Nineteen greased lines leave a robot's turntable upward through a cast outlet. A plate over the outlet should keep chips out of the well below, yet let the lines be drawn through when they are renewed.

Origin in the middle of the outlet, x forward:
- Outlet 52 mm along x and 62 mm across, corners of 12 mm radius.
- The lines form a flat bundle, 49 mm along x and 28 mm across, corners of 9 mm radius.
- M4 threads at (±32, ±39). Each screw has a steel sleeve, 6 mm across and 2.5 mm long under a 10 mm collar.
- A motor shroud stands 41 mm ahead of the middle.
- Oil, grease and coolant; 400 plates a year.

Grease and coolant point to nitrile rubber, and a flat shape can be laser-cut from 3 mm sheet without a tool.

The plate measures 76 × 90 mm. That covers the outlet and the four screws and stays 3 mm clear of the shroud. The opening follows the bundle, 49 × 28 mm with 9 mm corners, so that the rubber lies against the outer lines.

Two crossed slits run to the outlet's corners. They divide the rubber round the bundle into four flaps, which fold away when lines are drawn through. Each slit is a single laser cut, only as wide as the beam, about 0.2 mm. Slits 3 mm wide would leave four open gaps between the bundle and the outlet's edge, each 17 mm long, through which chips fall into the well.

The holes are 6 mm, for the sleeves. As these are 2.5 mm long, their collars squeeze the rubber by 0.5 mm and no more, however hard the screws are drawn.

CAD program (CadQuery, mm):

```python
"""Cable plate."""

import math
import cadquery as cq


def grid(us, vs):
    return [(u, v) for u in us for v in vs]


def both(size):
    return -size, size


LOOM = (49, 28)
LOOM_CORNER = 9
OUTLET = (52, 62)
GROMMET, GROMMET_THICK, GROMMET_SCREWS = (76, 90), 3, grid(both(32), both(39))
SLIT = 0.2  # a single cut, as wide as the laser's beam
COLLAR_SLEEVE = (6, 2.5, 10, 1)  # in the cable plate's holes: across, long, its collar across and thick


plate = cq.Workplane("XY").rect(*GROMMET).extrude(GROMMET_THICK).edges("|Z").fillet(4)

loom = cq.Workplane("XY").rect(*LOOM).extrude(GROMMET_THICK).edges("|Z").fillet(LOOM_CORNER)
plate = plate.cut(loom)

for way in both(1):
    slit = (
        cq.Workplane("XY")
        .slot2D(math.hypot(*OUTLET), SLIT, way * math.degrees(math.atan2(OUTLET[1], OUTLET[0])))
        .extrude(GROMMET_THICK)
    )
    plate = plate.cut(slit)

screws = cq.Workplane("XY").pushPoints(GROMMET_SCREWS).circle(COLLAR_SLEEVE[0] / 2).extrude(GROMMET_THICK)
plate = plate.cut(screws)

result = plate
```
